We need the fixed ring of a 50:1 strain wave gear, which is also the inner ring of its output bearing. Depths count back from its front mounting face.

- Elastic gear inside: 100 involute teeth, module 0.5, 20°, shift 1.3, thinned 0.35 mm, 51.18 mm over the tips when round, at 1 to 6 mm. An oval lifts it at two opposite places, by up to 0.61 mm at its front edge. Play lets it sink 0.01 mm, yet backlash must be nil.
- Forty crossed rollers, 4 mm, on a 70 mm circle at 11 mm. The worst carries 376 N.
- Oil seal on 69 mm, from 2.2 to 7.2 mm.
- Customer's part: 69 mm bore, twelve M3 screws on 61.4 mm, O-ring of 0.9 mm cord inside them.
- A moving diaphragm starts at 15.2 mm.

Torque reaches 69 N m. It runs in grease. 5,000 a year.

Two zones of mesh at 50:1 call for 102 teeth. They must be cut accurately in the same piece that carries a hard raceway, so I choose a 42CrMo4 forging at 32 HRC. It is turned, tapped and broached, then only the raceway is induction hardened, and it is ground true to the teeth together with the seal land.

Tooth tips at 51.24 mm let the round gear slide in. Roots at 52.6 mm leave 0.1 mm over the lifted gear. The gaps are 0.007 mm narrower than the gear's teeth, which takes up the 0.01 mm of sink. Behind the teeth the bore opens to 53.4 mm, so the broach cuts only 5.2 mm of length at the tips and 6.8 mm at the roots.

The raceway is a 90° V with a grinding relief at its root. The M3 threads are 4.5 mm deep, and their drilled ends stay 3.7 mm from the raceway. The front groove, 0.75 mm deep, squeezes the cord by 17%.

CAD program (CadQuery, mm):

```python
"""Inner ring. The bearing's inner ring, with the circular spline's teeth in its bore.

Built about z, which counts forward from the back face of the whole gear unit. This ring runs from z = 4.4 to its front
mounting face at z = 19, so a depth in the brief is 19 - z.
"""

import math
import cadquery as cq

LENGTH = 19
EDGE = 0.3  # edge break and lead-in
BOLTS = 12
THREAD_D, THREAD_PITCH = 3, 0.5  # the host's screws are M3
TAP_DRILL_D = THREAD_D - THREAD_PITCH
TAP_MOUTH_D = 3.5
TAP_RUN, DRILL_POINT = 1.5, 140  # drilled on past a blind thread
MODULE = 0.5
RING_TEETH = 102
PRESSURE_ANGLE, SHIFT = 20, 1.3
THINNING = 0.35
RING_TIP_D = 51.24
RING_ROOT_D, RING_TIP_R = 52.6, 0.2  # the rounded tips take up an entering tooth when the gear winds up under load
FLANK_GRIP = 0.007
TEETH_BACK, TEETH_RAMP = 13, 1.5
ROLLER_D = 4
ROLLER_CIRCLE, ROLLER_Z = 70, 8
VEE = ROLLER_D / math.sqrt(2)  # from a roller's centre to the root of a raceway
RELIEF_W, RELIEF_DEPTH = 0.9, 0.2  # grinding relief at the root
INNER_D = 69  # pilot and seal land, h6
INNER_BACK, CLEAR_D = 4.4, 53.4  # back face, and the bore behind the teeth
INNER_CIRCLE, INNER_START = 61.4, 16
INNER_THREAD = 4.5  # depth
STEP_D, STEP_DEPTH = 66.2, 0.15
GROOVE_D, GROOVE_W, GROOVE_DEPTH = 56.8, 1.2, 0.75  # for the host's O-ring of 0.9 cord
MOUTH_D = 52.8


def polar(radius, angle):
    return radius * math.cos(math.radians(angle)), radius * math.sin(math.radians(angle))


def flank(inner_d, outer_d, play):
    """Three points, outward, on the involute below the x axis, of a ring's tooth on that axis."""
    alpha, pitch_r = math.radians(PRESSURE_ANGLE), MODULE * RING_TEETH / 2
    half = (MODULE * (math.pi / 2 + 2 * SHIFT * math.tan(alpha)) - THINNING + play) / (2 * pitch_r) + math.tan(alpha) - alpha
    rolls = [(r, math.acos(pitch_r * math.cos(alpha) / r)) for r in (inner_d / 2, (inner_d + outer_d) / 4, outer_d / 2)]
    return [polar(r, math.degrees(half - math.tan(roll) + roll) - 180 / RING_TEETH) for r, roll in rolls]


def ring_tooth():
    """What lies on the x axis between a flank and its mirror image, with its inner corners rounded."""
    side = flank(RING_TIP_D, RING_ROOT_D + EDGE, -FLANK_GRIP)
    other = [(x, -y) for x, y in side]
    return (
        cq.Workplane("XY")
        .moveTo(*side[0])
        .threePointArc(side[1], side[2])
        .lineTo(*other[2])
        .threePointArc(other[1], other[0])
        .close()
        .extrude(LENGTH)
        .edges("|Z")
        .edges("<X")
        .fillet(RING_TIP_R)
    )


def ring_bore():
    """The circular spline's toothed opening, with a tooth on the x axis."""
    tooth = ring_tooth().val()
    teeth = (
        cq.Workplane("XY")
        .polarArray(0, 0, 360, RING_TEETH)
        .eachpoint(lambda loc: tooth.moved(loc), useLocalCoordinates=True)
    )
    return cq.Workplane("XY").circle(RING_ROOT_D / 2).extrude(LENGTH).cut(teeth)


def raceway(shoulder_d, way):
    """A 90 degree V with its relief, from back to front. way: 1 in the outer ring, -1 in the inner."""
    root = ROLLER_CIRCLE / 2 + way * VEE
    half = [(shoulder_d / 2, abs(root - shoulder_d / 2)), (root - way * RELIEF_W / 2, RELIEF_W / 2), (root + way * RELIEF_DEPTH, RELIEF_W / 2)]
    return [(r, ROLLER_Z - h) for r, h in half] + [(r, ROLLER_Z + h) for r, h in half[::-1]]


def turned(corners):
    """A half section, from corners (radius, z), revolved about z."""
    return cq.Workplane("XZ").polyline(corners).close().revolve(360, (0, 0, 0), (0, 1, 0))


def drill_point(d):
    return d / 2 / math.tan(math.radians(DRILL_POINT / 2))


def blind_hole(d, depth, mouth_d, drill_d, run):
    """A countersunk hole from z = 0 down, its drill going on by run."""
    pilot = [(drill_d / 2, -depth), (drill_d / 2, -depth - run)]
    return turned([(0, 0), (mouth_d / 2, 0), (d / 2, (d - mouth_d) / 2), (d / 2, -depth), *pilot, (0, -depth - run - drill_point(drill_d))])


def inner_ring_section():
    outside, tip, clear, low = INNER_D / 2, RING_TIP_D / 2, CLEAR_D / 2, LENGTH - STEP_DEPTH
    return [
        # back edge
        (outside - EDGE, INNER_BACK),
        (outside, INNER_BACK + EDGE),
        # raceway
        *raceway(INNER_D, -1),
        # front edge
        (outside, low - 2 * EDGE),
        (outside - EDGE, low),
        (STEP_D / 2 + STEP_DEPTH, low),
        (STEP_D / 2, LENGTH),
        # mouth
        (MOUTH_D / 2, LENGTH),
        (tip, LENGTH - MOUTH_D / 2 + tip),
        # clearance
        (tip, TEETH_BACK),
        (clear, TEETH_BACK - TEETH_RAMP),
        (clear, INNER_BACK + EDGE),
        (clear + EDGE, INNER_BACK),
    ]


front = cq.Workplane("XY", origin=(0, 0, LENGTH))
groove = front.circle(GROOVE_D / 2).circle(GROOVE_D / 2 - GROOVE_W).extrude(-GROOVE_DEPTH)

hole = blind_hole(THREAD_D, INNER_THREAD, TAP_MOUTH_D, TAP_DRILL_D, TAP_RUN).val()
holes = (
    cq.Workplane("XY", origin=(0, 0, LENGTH))
    .polarArray(INNER_CIRCLE / 2, INNER_START, 360, BOLTS)
    .eachpoint(lambda loc: hole.moved(loc), useLocalCoordinates=True)
)

result = turned(inner_ring_section()).cut(groove).cut(holes).cut(ring_bore())
```
